A servo for wet model cars needs a removable floor, 100,000 a year, that keeps out water at 1 m depth and stops the control board and motor from sinking. Measured up from the floor's underside, with x from the centre, the case body's 23.2 x 12.2 mm rim meets it at 3 mm; the body's room is 10.2 mm wide with ends rounded about x ±5.52, and a gasket 1.05 mm high and 0.5 thick, squeezed to 0.8, runs round it on a 10.7 mm wide loop. The 18.2 x 8.2 mm board has its underside at 2.2 mm with parts hanging below, the motor's end is at 3 mm from x 1.5 to 9.5 and may be 0.2 mm long, a lead grommet fills the room beyond x -9.1, and 1.1 mm screws with 2.3 x 0.6 mm heads and 1 x 0.4 mm rings enter at (±10.15, ±4.65).

The seam must close fully even when the motor is long, so the rim under the motor is sunk 0.3 mm. Four corner pads stand 0.3 mm below the board for the same reason.

Glass-filled nylon, injection moulded, stays stiff between the four screws with a 0.9 mm floor. That leaves 1.3 mm for the parts under the board.

A lip 0.6 mm high locates the lid inside the body. It is left out at the motor and at the grommet, so the lid fits one way round only. The gasket stands in a 0.8 mm deep channel outside the lip, hidden behind the outer edge.

Corner notches 0.8 mm deep hold the screw heads clear of the underside. Each screw hole has a 0.33 mm deep seat, which squeezes the 0.4 mm ring by 17%. The lid stands 0.12 mm proud of the body all round.

The model, in CadQuery:

```python
"""Bottom lid."""

from math import radians, tan
import cadquery as cq

MOTOR_CENTRES = 5.04
PIN_CENTRES = 6
MOTOR_X = (MOTOR_CENTRES + PIN_CENTRES) / 2
CASE_L = 23
CASE_W = 12
CORNER_R = 0.8
LID_Z = 3
DECK_Z = 16
WALL, COVER_WALL = 1, 0.85
DRAFT, SHORT_DRAFT = 0.5, 1
FLARE = (DECK_Z - LID_Z) * tan(radians(DRAFT))
BODY_L, BODY_W = CASE_L + 2 * FLARE, CASE_W + 2 * FLARE
UNDER_DECK_Z = DECK_Z - WALL
TAB_EDGE_R = 0.2
NOTCH, NOTCH_H, LID_STEP = 3.2, 0.8, 0.12
FLOOR_T, MOTOR_PLAY = 0.9, 0.3  # the play lies under the motor's cap and under the board
LID_L, LID_W = BODY_L + 2 * LID_STEP, BODY_W + 2 * LID_STEP
DECK_LIP_W = 10.12
LEAD_IN = 0.15
LID_LIP_W, LID_LIP_T, LID_LIP_H = 10.06, 0.8, 0.6
CHANNEL_H = 0.8
CHANNEL_T = 0.58
CHANNEL_W = DECK_LIP_W + 2 * CHANNEL_T
SCREW_HEAD_D = 2.3
SCREW_INSET = 1.35
SCREW_HOLE_D = 1.2
SCREW_SPOTS = [(i * (CASE_L / 2 - SCREW_INSET), j * (CASE_W / 2 - SCREW_INSET)) for i in (-1, 1) for j in (-1, 1)]
RING_SEAT_D = 2
RING_SEAT_DEPTH = 0.33
MOTOR_FLATS = 8
MOTOR_L = 12
MOTOR_Z = UNDER_DECK_Z - MOTOR_L
MOUTH = 0.3
BOARD_T = 0.8
BOARD_Z = MOTOR_Z - BOARD_T
INNER_FLANGE_T = 0.8
GROMMET_WALL_T = 1.7  # the end wall is flat inside where the grommet sits


def level(z, x=0, y=0):
    return cq.Workplane("XY", origin=(x, y, z))


def stadium(z, width, band=0):
    """The outline round the output and motor axes; with band, only a strip that wide inside it."""
    outline = level(z).slot2D(2 * MOTOR_X + width, width)
    if band:
        outline = outline.slot2D(2 * MOTOR_X + width - 2 * band, width - 2 * band)
    return outline


def corner_squares(reach, radius):
    """Rounded squares on the lid's four corners, that reach so far in from its sides."""
    return cq.Sketch().rarray(LID_L, LID_W, 2, 2).rect(2 * reach, 2 * reach).reset().vertices().fillet(radius)


outline = cq.Sketch().rect(LID_L, LID_W).vertices().fillet(CORNER_R + FLARE + LID_STEP)
lid = (
    level(LID_Z)
    .placeSketch(outline)
    .extrude(-LID_Z, taper=SHORT_DRAFT)
    .faces("<Z")
    .edges()
    .fillet(TAB_EDGE_R)
)

# Corner notches for the screw heads
notches = level(0).placeSketch(corner_squares(NOTCH, SCREW_HEAD_D / 2)).extrude(NOTCH_H, taper=SHORT_DRAFT)
lid = lid.cut(notches)

# Room for the board; four corner pads just under it keep it and the motor from sinking
room_w = LID_LIP_W - 2 * LID_LIP_T
pads = (
    level(0)
    .placeSketch(corner_squares(NOTCH + COVER_WALL, SCREW_HEAD_D / 2 + COVER_WALL))
    .extrude(BOARD_Z - MOTOR_PLAY)
)
lid = lid.cut(stadium(FLOOR_T, room_w).extrude(LID_Z - FLOOR_T).cut(pads))

# Lip, left out at the motor and the grommet, so that the lid goes on one way only, and the gasket's channel
lip = (
    stadium(LID_Z, LID_LIP_W)
    .extrude(LID_LIP_H)
    .faces(">Z")
    .edges()
    .chamfer(LEAD_IN)
    .cut(stadium(LID_Z, room_w).extrude(LID_LIP_H))
    .cut(level(LID_Z, MOTOR_X).rect(MOTOR_FLATS + MOUTH, CASE_W).extrude(LID_LIP_H))
    .cut(
        level(LID_Z, -BODY_L / 2)
        .rect(2 * (GROMMET_WALL_T + INNER_FLANGE_T + MOUTH), CASE_W)
        .extrude(LID_LIP_H)
    )
)
channel = stadium(LID_Z, CHANNEL_W, (CHANNEL_W - LID_LIP_W) / 2).extrude(-CHANNEL_H)
lid = lid.union(lip).cut(channel)

# The rim inside the channel is sunk under the motor's cap, so that the lid seats on the seam even with a long motor
under_motor = (
    stadium(LID_Z, LID_LIP_W)
    .extrude(-MOTOR_PLAY)
    .intersect(level(LID_Z, MOTOR_X).rect(MOTOR_FLATS + MOUTH, CASE_W).extrude(-MOTOR_PLAY))
)
lid = lid.cut(under_motor)

# Screw holes with the seats of their rings
from_below = cq.Workplane(cq.Plane(origin=(0, 0, NOTCH_H), xDir=(1, 0, 0), normal=(0, 0, -1)))
lid = (
    lid.copyWorkplane(from_below)
    .pushPoints(SCREW_SPOTS)
    .cboreHole(SCREW_HOLE_D, RING_SEAT_D, RING_SEAT_DEPTH)
)

result = lid
```
